A freezer needs four short pipe stubs: two for refrigerant at up to 19 bar, one for mix, and one to drain a tray. One piece for all four would be welcome; that makes 800 a year.

Heights are from the freezing cylinder's axis. The holes that the stubs are welded into are 12.1 across, and 12.2 in the tray. The refrigerant jacket's wall lies between 55 and 57. The mix inlet goes through a wall between 48 and 52, and must not stick out into the bore, where blades turn. An insulated case surrounds both, with its top at 80. Above it, the mix stub plugs 14 deep into a push-fit union for 12 mm tube; the refrigerant stubs need 15 free for their joints.

The drain stub starts flush in a 1 mm tray floor, passes a 2 mm deck right below and takes a hose. Food contact.

The mix stub sets the length. It starts at 48.5, half a millimetre short of the bore, passes the case's top at 80 and needs 14 in the union: at least 45.5. At 50 long it stands 18.5 out of the case.

That length suits the others too. Set at 55.3 in the jacket's wall, a refrigerant stub stands 25.3 out of the case, enough for its joint. The drain stub reaches 47 below the deck, ample for a hose. So all four are the same piece.

It is 304 tube, 12 outside and 10 inside, which welds to stainless neighbours and may touch food. At 19 bar the hoop stress is 1.9 x 10 / (2 x 1) = 9.5 N/mm², so the 1 mm wall is chosen for welding and handling, not for pressure. It is sawn square, tumbled to take off the burrs, and passivated after welding.

The part in FreeCAD (millimetres):

```python
"""Port tube, standing on z = 0. That end lies 48.5 above the freezing cylinder's axis for the mix stub, and 55.3 for the refrigerant stubs."""

import FreeCAD as App
import Part
from FreeCAD import Vector

PORT_D = 12
PORT_L = 50

port = Part.makeCylinder(PORT_D / 2, PORT_L, Vector(0, 0, 0))
port = port.cut(Part.makeCylinder((PORT_D - 2) / 2, PORT_L, Vector(0, 0, 0)))

result = port
Part.show(result)
```
